- Closes the left end of a countertop cooker's housing and passes part of its weight, up to 100 N, to the floor plate.
- Datum: the housing's upper rear corner, on this wall's outer face.
- The housing's skin is 1 mm stainless sheet and ends 1 mm inside the outer face. Its outline: deck 435 mm forward; 24 mm straight down; a slope to 510 mm forward and 141 mm down; then down to 159.5 mm. Its bends have an inside radius of 1 mm.
- The floor plate lies at 159.5 mm down. It is held from below by M4 screws, 11 mm in from the outer face, at 30, 180, 330 and 480 mm forward. It comes off for service.
- Equipment on the floor begins 19.5 mm in from the outer face.
- Steam, grease, daily wiping; hands touch the outer edges.
- 1,500 a year.

The wall has to match the skin's outline, look clean and offer four lasting threads. I take 1 mm 304, the same as the skin, so that the corner can be welded, ground and brushed as one surface. Laser and brake suit 1,500 a year.

The blank follows the skin's outline and covers its cut edge. Its outward corners have the skin's 2 mm radius, the inward one under the step 1 mm.

At the bottom an 18 mm flange folds inward and stands on the floor plate. It stops short of the equipment, which begins at 19.5 mm. It ends 1.5 mm before the front and rear faces, which leaves 0.5 mm to the inside of the 1 mm skin.

An M4 thread in 1 mm of sheet would have little more than one turn. The flange therefore has four 5.4 mm holes for clinch nuts.

The outer edges at the welded corners are broken by 0.3 mm as the wall is brushed.

CAD program (build123d, mm):

```python
"""Left side. The origin is the middle of the hob, on the deck: the brief's datum lies at (-190, 265, 0), forward is -y and up is +z."""

from build123d import *

UP = (Align.CENTER, Align.CENTER, Align.MIN)
CLINCH = {3: (4.2, 6.3, 1.5), 4: (5.4, 7.9, 2)}  # self-clinching nuts: shank, body, height
WIDTH, NOSE_Y, REAR_Y = 380, -245, 265
DECK_Z, DECK_FRONT_Y = 181, -170
STEP, PANEL_DROP = 24, 117  # the step under the deck's edge, and the sloping panel
SHEET = 1
EDGE_BREAK = 0.3  # sheets too large to tumble have the cut edges that a hand meets broken as they are brushed
FOOT_H, FLOOR_T = 20, 1.5
FLOOR_Z = FOOT_H + FLOOR_T
CASE_H = DECK_Z - FLOOR_Z
SIDE_FLANGE, FLANGE_SETBACK = 18, 1.5
CASE_SCREW_X, CASE_SCREW_YS = 179, (-215, -65, 85, 235)


def outline(points, plane=Plane.XY):
    """A sketch through corners (x, y), or (x, y, radius) where they are round."""
    with BuildSketch(plane) as sketch:
        with BuildLine():
            Polyline(*[p[:2] for p in points], close=True)
        make_face()
        for x, y, radius in (p for p in points if len(p) == 3):
            fillet(sketch.vertices().sort_by_distance((x, y, 0))[0], radius)
    return sketch.sketch


def folded(line, thick, plane=Plane.XY):
    """The section of a wall that lies to the left of a line of points (x, y, inside radius)."""
    ways = [Vector(b[0] - a[0], b[1] - a[1]).normalized() for a, b in zip(line, line[1:])]
    near, far = [], []
    for point, a, b in zip(line, ways[:1] + ways, ways + ways[-1:]):
        over = Vector(-a.Y - b.Y, a.X + b.X) * (thick / (1 + a.dot(b)))
        left = a.cross(b).Z > 0
        near.append((*point[:2], *[r + thick * left for r in point[2:]]))
        far.append((point[0] + over.X, point[1] + over.Y, *[r + thick * (not left) for r in point[2:]]))
    return outline(near + far[::-1], plane)


SHELL_LINE = [(REAR_Y, -CASE_H), (REAR_Y, 0, SHEET), (DECK_FRONT_Y, 0, SHEET), (DECK_FRONT_Y, -STEP, SHEET), (NOSE_Y, -STEP - PANEL_DROP, SHEET), (NOSE_Y, -CASE_H)]


def make_right_side(brushed=True):
    x, low = WIDTH / 2, -CASE_H + 2 * SHEET
    with BuildPart() as side:
        extrude(outline([(REAR_Y, low), (REAR_Y, 0, 2 * SHEET), (DECK_FRONT_Y, 0, 2 * SHEET), SHELL_LINE[3], (*SHELL_LINE[4][:2], 2 * SHEET), (NOSE_Y, low)], Plane.YZ.offset(x)), SHEET, dir=(-1, 0, 0))
        flange = folded([(x - SIDE_FLANGE, -CASE_H), (x, -CASE_H, SHEET), (x, low + 1)], SHEET, Plane.XZ.offset(-NOSE_Y - FLANGE_SETBACK))
        extrude(flange, REAR_Y - NOSE_Y - 2 * FLANGE_SETBACK, dir=(0, 1, 0))
        with Locations(*[(CASE_SCREW_X, y, -CASE_H) for y in CASE_SCREW_YS]):
            Cylinder(CLINCH[4][0] / 2, SHEET, align=UP, mode=Mode.SUBTRACT)
        if brushed:  # the housing's welded corners
            chamfer([e for e in side.faces().sort_by(Axis.X)[-1].edges() if e.center().Z > low + 0.1], EDGE_BREAK)
    return side.part


brushed = True

right = make_right_side(brushed)
with BuildPart() as side:
    mirror(right, about=Plane.YZ)

result = side.part
```
